A pair of tapered roller bearings in a robot's elbow has to be held on its hub, and this ring presses on the inner race. Measured outward from the race's face, the race is 177.8 mm in bore and 194 across; the hub inside it ends 1.55 mm further in, with a ground shim of 1.5 on its end face, which is free for threads from 154 mm outward. A 150 mm shaft turns through the middle, a V-ring seal of 190 mm bore sits on the ring between 8 and 16 mm out, just beyond a fixed cover of 192 mm bore that ends at 8, and the forearm's face turns past at 22. The joint is tilted with 12.1 kN m at the peak; 400 a year.

The seal and the race settle the outside: at 190 mm the ring overlaps the race by 6 mm all round and is also the seal's seat. A bore of 152 mm clears the shaft by 1 mm. With 17 mm of thickness, 5 remain to the forearm.

The screws have to fit in the narrow land between shaft and race. On a 166 mm circle the counterbores for M8 heads would reach the bore, so I use M6. If the whole tilting moment came through the ring, the worst of 24 screws would carry 2 × 12.1 / (24 × 0.083) = 12 kN, which a 12.9 screw holds; with twelve it would pass yield. The heads lie 0.5 mm below the face.

C45 is strong enough and turns to a clean surface for the seal. The ring is turned from thick tube, drilled, and blackened against rust.

The part in build123d (millimetres):

```python
"""Clamp ring. The race's face lies at z = 162, and outward is toward -z."""

import math
from typing import NamedTuple
from build123d import *

UP, DOWN, FAR, NEAR, REAR, FRONT = (Vector(v) for v in ((0, 0, 1), (0, 0, -1), (0, 1, 0), (0, -1, 0), (1, 0, 0), (-1, 0, 0)))
PITCH = {3: 0.5, 4: 0.7, 5: 0.8, 6: 1, 8: 1.25, 10: 1.5, 12: 1.75, 16: 2, 20: 2.5, 24: 3, 32: 1.5}  # M32 is a gland thread
CLEAR = {3: 3.4, 4: 4.5, 5: 5.5, 6: 6.6, 8: 9, 10: 11, 12: 13.5, 16: 17.5, 20: 22}
SINK = {5: 10, 6: 11, 8: 14, 10: 18, 12: 20, 16: 26, 20: 33}
EDGE = 0.5


class Holes(NamedTuple):
    """Holes that open toward `out`. kind: "plain", "tap", "ream" or "face" (the counterbore alone); sink: diameter and depth of a counterbore; fine: a fine pitch; reach: how far it is drilled on."""
    spots: list
    out: Vector
    d: float
    depth: float
    kind: str = "plain"
    sink: tuple = (0, 0)
    fine: float = 0
    reach: float = 0

    @property
    def pitch(self):
        return self.fine or PITCH.get(self.d, 0)

    @property
    def core(self):
        return round(self.d - self.pitch + 0.001, 1) if self.kind == "tap" else self.d

    @property
    def drilled(self):
        return self.reach or self.depth + (3 * self.pitch if self.kind == "tap" else 1)

    def seats(self, lift=0):
        """Where a screw's head bears."""
        return [square_to(p + self.out * (lift - self.sink[1]), self.out).location for p in self.spots]


class Turned(NamedTuple):
    """A stepped round piece along z from `start`: (diameter, z where it ends) outside and inside, and a circlip groove (d, z, width)."""
    start: float
    outside: list
    inside: list = []
    groove: tuple = ()

    @property
    def end(self):
        return self.outside[-1][1]


def square_to(at, out, x=None):
    return Plane(origin=at, x_dir=x or (FAR if abs(Vector(out).X) > 0.9 else REAR - Vector(out) * Vector(out).X), z_dir=out)


def polar(r, angle):
    return r * math.cos(math.radians(angle)), r * math.sin(math.radians(angle))


def ring(at, out, r, count, start=0):
    return [square_to(at, out).from_local_coords((*polar(r, start + 360 * k / count), 0)) for k in range(count)]


def clearance(spots, out, size, depth, sink=0):
    return Holes(spots, out, CLEAR[size], depth, sink=(SINK[size], sink) if sink else (0, 0))


PIVOT_Y = 162
V_RINGS = (190, 260)
TRUNNION_D = 150
CLAMP_BOLTS = (83, 24, 7.5)
CLAMP_RING = Turned(PIVOT_Y - 17, [(V_RINGS[0], PIVOT_Y)], [(TRUNNION_D + 2, PIVOT_Y)])
CLAMP_HOLES = clearance(ring((0, 0, CLAMP_RING.start), DOWN, *CLAMP_BOLTS), DOWN, 6, PIVOT_Y - CLAMP_RING.start, 6.5)


def outline(points, plane=Plane.XY, radius=0):
    """A closed sketch through points; a third number rounds that corner."""
    with BuildSketch() as sketch:
        with BuildLine():
            Polyline([p[:2] for p in points], close=True)
        make_face()
        for p in points:
            if r := p[2] if len(p) > 2 else radius:
                fillet(sketch.vertices().sort_by_distance((*p[:2], 0))[0], r)
    return plane * sketch.sketch


def round_body(points, plane=Plane.XY):
    """A half section of (radius, height) turned about the plane's normal."""
    with BuildPart() as part:
        revolve(outline(points, Plane.XZ), axis=Axis.Z)
    return plane * part.part


def hole_cutters(holes):
    r, core, (sink, sunk) = holes.d / 2, holes.core / 2, holes.sink
    mouth = [(0, 0.5), (sink / 2, 0.5), (sink / 2, -sunk)] if sink else [(0, 0.5)]
    thread = [(r, -holes.depth), (core, -holes.depth)] if holes.kind == "tap" else []
    bore = [(0, -sunk)] if holes.kind == "face" else [(r, -sunk if sink else 0.5), *thread, (core, -holes.drilled), (0, -holes.drilled - 0.6 * core)]
    cutter = round_body(mouth + bore)
    return [square_to(p, holes.out) * cutter for p in holes.spots]


def drill(*patterns):
    if patterns:
        add([cutter for holes in patterns for cutter in hole_cutters(holes)], mode=Mode.SUBTRACT)


def contour(start, steps, side):
    """(radius, z) along the steps, with each proud corner chamfered; side is 1 outside and -1 inside."""
    points, z, beyond = [], start, -side * 1e9
    sizes = [beyond, *(d / 2 for d, _ in steps), beyond]
    for k, (d, end) in enumerate(steps):
        r = d / 2
        c = min(EDGE, (end - z) / 2.5)
        before, after = (d > 0 and side * (r - n) > 2 * c for n in (sizes[k], sizes[k + 2]))
        points += ([(r - side * c, z), (r, z + c)] if before else [(r, z)]) + ([(r, end - c), (r - side * c, end)] if after else [(r, end)])
        z = end
    return points


def turn(piece):
    inside = contour(piece.start, piece.inside or [(0, piece.end)], -1)
    axis = [k for k, p in enumerate(inside) if p[0] == 0]
    revolve(outline(contour(piece.start, piece.outside, 1) + [p for k, p in enumerate(inside) if k not in axis[1:-1]][::-1], Plane.XZ), axis=Axis.Z)
    if piece.groove:
        d, z, width = piece.groove
        add(round_body([(d / 2, z), (d, z), (d, z + width), (d / 2, z + width)]), mode=Mode.SUBTRACT)


def turned(piece, *holes):
    with BuildPart() as part:
        turn(piece)
        drill(*holes)
    return part.part


result = turned(CLAMP_RING, CLAMP_HOLES)
```
